A cover for an exposed toothed belt on the side of a beach robot, where people walk past and sand flies.

- Datum: the side plate's outer face, with the lower shaft's axis as origin (x rearward, z up).
- Upper shaft at (-51, 149); it shifts up to 2.5 mm when the belt is tightened.
- The belt's back runs at 27 mm radius round both shafts. The lower pulley's flanges have 28 mm radius. Shafts and pulleys end 51 mm from the plate.
- M5 holes in the plate at (12, 87) and (-63, 62).
- Under the lower pulley lies a bearing flange, 81 × 59 mm, long side level, 4 mm thick, with M6 heads 3.3 mm high on it.
- Other heads, up to 3.3 mm high: beside the upper shaft, 32 mm out on a line tilted 50°, and at (-3, 112).
- Sand that gets in must get out.
- Two needed a year.

Two covers a year rule out a mould, and a folded one would need welded corners, so this is sintered from PA12 with 2 mm walls.

The inside follows the belt as two 31 mm radii joined by straight sides. That leaves 3 mm at the lower flanges. At the upper shaft 4 mm remain round the belt, enough for its 2.5 mm shift. The room is 52.5 mm deep, 1.5 mm more than the shafts need.

Two round ears, 18 mm across and 8 mm thick, take the M5 screws. The rim has to stand flat on the plate, so it is relieved 4 mm deep over the small screw heads. Round the lower bearing it is notched 8 mm deep, which clears the 4 mm flange and its 3.3 mm heads. The notch ends square to the wall, so no thin edge is left to chip. Sand runs out through it at the sides, but not underneath: there 80° of rim stand on the plate and would hold sand up to 7 mm deep, in which the lower flanges, 3 mm from the wall, would run. So six slots 4 mm wide and 22 mm long are cut through the wall underneath, along the shaft: a row of two at the lowest point and one 8 mm to each side of it. The rows start 4 mm from the plate, at the face of the bearing's flange, and end 0.5 mm short of the room's end. Halfway, a 4 mm bridge keeps the strips between them stiff. Dry sand, which lies at about 35°, then stays at most 1.4 mm deep under the lower flanges; the row at the lowest point alone would leave 4.5 mm. At 4 mm the slots still keep fingers out.

The part in CadQuery (millimetres):

```python
"""Rotor guard. The sketches' x and y are the robot's x and z, with the lower shaft at ROTOR, not at the origin, and the upper one at JACKSHAFT. The plate's outer face is z = 0, and the cover stands out from it toward -z."""

import math
import cadquery as cq

P = 20
CLEAR = {3: 3.4, 4: 4.5, 5: 5.5, 6: 6.6, 8: 9}
PLATE = 4
RAIL_Y = 186
FACE_Y = RAIL_Y + P / 2
ROTOR = (-152, 93)
UNIT_BOLTS = 63.5
UNIT_FLANGE = 4
BAR_X, BAR_Z = -145, 205
JACKSHAFT_TILT = 50
TOOTH_PITCH, LARGE_TEETH, BELT_TEETH = 5, 32, 95  # HTD 5M, 15 wide
PULLEY_Y = 251
TAKE_UP = 2.5  # each way: the jackshaft's units slide in slots to tighten the rotor's belt, then the motor to tighten its own
GUARD_R, GUARD_WALL, GUARD_SPREAD, GUARD_EAR = 31, 2, 40, (18, 8)
GUARD_NOTCH = (22, 40)  # over the rotor's flange unit: how far it runs up the straight walls, and the degrees of rim left to each side underneath
GUARD_DRAIN, DRAIN_PITCH = (4, 22), (8, 26)  # slots under the rotor's pulley: width and length, and their pitch across and along the shaft
JACK_RISE = 149


def middle(pair):
    return (pair[0] + pair[1]) / 2


def polar(r, degrees, centre=(0, 0)):
    return centre[0] + r * math.cos(math.radians(degrees)), centre[1] + r * math.sin(math.radians(degrees))


def heading(a, b):
    return math.degrees(math.atan2(b[1] - a[1], b[0] - a[0]))


CENTRES = (BELT_TEETH - LARGE_TEETH) * TOOTH_PITCH / 2  # centre distance at which the belt is taut on two equal pulleys
JACKSHAFT = ROTOR[0] - math.sqrt(CENTRES ** 2 - JACK_RISE ** 2), ROTOR[1] + JACK_RISE
JACKSHAFT_BOLTS = [polar(k * UNIT_BOLTS / 2, JACKSHAFT_TILT, JACKSHAFT) for k in (-1, 1)]
BAR_ENDS = [(BAR_X + k * P / 2, BAR_Z) for k in (-1, 1)]
GUARD_MIDDLE = tuple(middle(pair) for pair in zip(JACKSHAFT, ROTOR))
GUARD_BOLTS = [polar(GUARD_SPREAD, heading(JACKSHAFT, ROTOR) + k * 90, GUARD_MIDDLE) for k in (-1, 1)]
GUARD_Y = FACE_Y + PLATE

(run, rim), way, reach = GUARD_NOTCH, heading(ROTOR, JACKSHAFT), 2 * GUARD_R


def rod(d, depth, points):
    """Upright cylinders from z = 0 down."""
    return cq.Workplane("XY").pushPoints(points).circle(d / 2).extrude(-depth)


def guard_block(r, depth):
    """The outline around both pulleys, from z = 0 down."""
    return (
        cq.Workplane("XY", origin=(*GUARD_MIDDLE, 0))
        .transformed(rotate=(0, 0, way))
        .slot2D(CENTRES + 2 * r, 2 * r)
        .extrude(-depth)
    )


# the rim is notched over the screw heads
room = PULLEY_Y + 1.5 - GUARD_Y
guard = (
    guard_block(GUARD_R + GUARD_WALL, room + GUARD_WALL)
    .union(rod(GUARD_EAR[0], GUARD_EAR[1], GUARD_BOLTS))
    .cut(guard_block(GUARD_R, room))
    .cut(rod(CLEAR[5], GUARD_EAR[1], GUARD_BOLTS))
    .cut(rod(11 + 2 * TAKE_UP, 4, JACKSHAFT_BOLTS + BAR_ENDS[:1]))
)

# passes the flange unit and its screws, and ends square to the wall; sand runs out here at the sides
notch = (
    cq.Workplane("XY", origin=(*ROTOR, 0))
    .polyline([
        (0, 0),
        polar(reach, rim - 90),
        *[polar(reach, way + turn, polar(run, way)) for turn in (-90, 90)],
        polar(reach, -90 - rim),
    ])
    .close()
    .extrude(-UNIT_FLANGE - 4)
)

# drains the sand that the rim underneath would hold; the slots start at the flange unit's face
drain = (
    cq.Workplane("XZ", origin=(*ROTOR, -UNIT_FLANGE - (GUARD_DRAIN[1] + DRAIN_PITCH[1]) / 2))
    .rarray(*DRAIN_PITCH, 3, 2)
    .rect(*GUARD_DRAIN)
    .extrude(reach)
)

result = guard.cut(notch).cut(drain)
```
